A motor's tail stands out of an aluminium neck on the side of a prosthetic hand. This part covers it under the glove and comes off by hand for service, without tools.

Measured from the neck's rim and axis:
- Neck: 24.5 mm outside, 21 mm inside, 11.5 mm long. A groove 0.5 mm deep runs round it, 2.7 to 4.5 mm below the rim.
- The rim has a slot 3 mm wide and 1.5 mm deep at 40°.
- Motor: 17 mm across, ends 4 mm above the rim.
- Two 1 mm wires leave the motor 2.3 mm above the rim at 219°. They turn down into a 2.8 mm sleeve, 14.6 mm from the axis, that ends 3 mm below the rim. The part must not turn and pinch them.
- Room: 8 mm above the rim, 16 mm from the axis, and 19 mm at the wires. Toward the wrist, at 180°, the hand's base has a flat face only 14.5 mm from the axis, which reaches up to 1.5 mm below the rim.
- 1,000 a year.

Snapping on and off again and again asks for a springy, slippery plastic, so the cap is moulded in acetal.

Only two beads, each 30° long and opposite each other, reach 0.35 mm into the neck's line. The skirt's bore is 25.7 mm, which leaves it 0.6 mm all round to go oval. A full ring of bead would have to stretch instead. The beads' backs slope at 30°, so the cap lets go when pulled, at an estimated 75 N, and strips off the mould's core without slides.

A step inside rests on the neck's rim. The top is 1.5 mm thick and clears the motor by 0.5 mm. A round-topped bulge at 219° covers the wires and their sleeve, and a lug 2.6 mm wide in the rim's slot keeps it over them. The rounded top edge is kind to the glove. Thirty fine ribs run round the rest of the side, except toward the wrist. There the cap's lower edge, 14.25 mm from the axis, clears the base by 0.25 mm, so it can't grow on that side.

CAD program (CadQuery, mm):

```python
"""Cap. The neck's axis is z, and its rim lies at z = 48.5; 180 degrees points to the wrist."""

import math
import cadquery as cq

FLOAT = 0.4                      # the lug is this much narrower than the rim's slot
NECK_D = 24.5
NECK_TO = 48.5
SNAP_FROM = 44
SNAP_W = 1.8
BEAD_ANGLES, BEAD_ARC, BEAD_GRIP, BEAD_BACK = (130, 310), 30, 0.35, 30    # the cap goes oval over two beads: on with 50 N, off with 75 N
KEY_ANGLE, KEY_W, KEY_H = 40, 3, 1.5                         # a lug keeps the cap from turning on the motor's wires
CAP_D, CAP_FROM, CAP_TO, CAP_ROUND, CAP_WALL, CAP_SKIRT, CAP_RIM = 28.4, 43.5, 54.5, 4, 1.5, 25.7, 1.3
CAP_RIBS, CAP_RIB_PITCH, CAP_FIRST_RIB = 30, 9, 240          # the side toward the wrist is plain
WIRE_WAY_AT = 14.6
WIRE_WAY_ANGLE = 219
WIRE_WAY_D = 3


def polar(radius, angle):
    return radius * math.cos(math.radians(angle)), radius * math.sin(math.radians(angle))


def half_section(*corners):
    """The half section of a turned piece from (diameter, z)."""
    return cq.Workplane("XZ").polyline([(diameter / 2, z) for diameter, z in corners]).close()


def bulge(radius, height, rounding):
    """An upright, round-topped ridge on the line of the motor wires."""
    return (
        cq.Workplane("XY", origin=(*polar(WIRE_WAY_AT - 3.5, WIRE_WAY_ANGLE), CAP_FROM))
        .slot2D(7 + 2 * radius, 2 * radius, WIRE_WAY_ANGLE)
        .extrude(height, taper=1)
        .faces(">Z").edges().fillet(rounding)
    )


def make_cap():
    seat, root, bead, ledge = NECK_D + 0.1, NECK_D + 0.4, NECK_D - 2 * BEAD_GRIP, SNAP_FROM + SNAP_W
    ribs_from, ribs_to, slope = CAP_FROM + CAP_RIM, CAP_TO - CAP_ROUND, 1 / math.tan(math.radians(BEAD_BACK))
    crest = ledge - BEAD_GRIP * slope

    piece = (
        half_section((0, CAP_FROM), (CAP_D + 0.1, CAP_FROM), (CAP_D + 0.05, ribs_from), (CAP_D - 0.4, ribs_from), (CAP_D - 0.75, CAP_TO), (0, CAP_TO))
        .revolve()
        .faces(">Z").edges().fillet(CAP_ROUND)
    )
    rib = cq.Solid.makeCone(0.48, 0.36, ribs_to - ribs_from)
    ribs = (
        cq.Workplane("XY", origin=(0, 0, ribs_from))
        .polarArray(CAP_D / 2 - 0.5, CAP_FIRST_RIB, CAP_RIB_PITCH, CAP_RIBS, fill=False)
        .eachpoint(lambda loc: rib.moved(loc), useLocalCoordinates=True)
    )
    piece = piece.union(ribs).union(bulge(2.8, 10.3, 2.5))

    # a step rests on the neck's rim; the thin skirt below it has room to flex
    hollow = (
        half_section((0, CAP_FROM), (CAP_SKIRT, CAP_FROM), (CAP_SKIRT - 0.15, NECK_TO - 0.8), (seat, NECK_TO - 0.5), (seat - 0.02, NECK_TO),
                     (NECK_D - 1.6, NECK_TO), (NECK_D - 1.7, CAP_TO - CAP_WALL), (0, CAP_TO - CAP_WALL))
        .revolve()
        .faces(">Z").edges().fillet(1.5)
    )
    piece = piece.cut(hollow)

    for angle in BEAD_ANGLES:                                # each has a long lead-in, and lets go over its flat back
        piece = piece.union(
            half_section((root, CAP_FROM), (CAP_SKIRT + 0.2, CAP_FROM), (CAP_SKIRT + 0.2, NECK_TO), (seat, NECK_TO),
                         (root, crest + (root - bead) / 2 * slope), (bead, crest), (bead, crest - 0.3))
            .revolve(BEAD_ARC)
            .rotate((0, 0, 0), (0, 0, 1), angle - BEAD_ARC / 2)
        )

    key = (
        cq.Workplane("XY")
        .box(1.7, KEY_W - FLOAT, KEY_H - 0.3, centered=(True, True, False))
        .translate((NECK_D / 2, 0, NECK_TO - (KEY_H - 0.3)))
        .rotate((0, 0, 0), (0, 0, 1), KEY_ANGLE)
    )
    return piece.cut(bulge(WIRE_WAY_D / 2, 8.8, 1.2)).union(key)


result = make_cap()
```
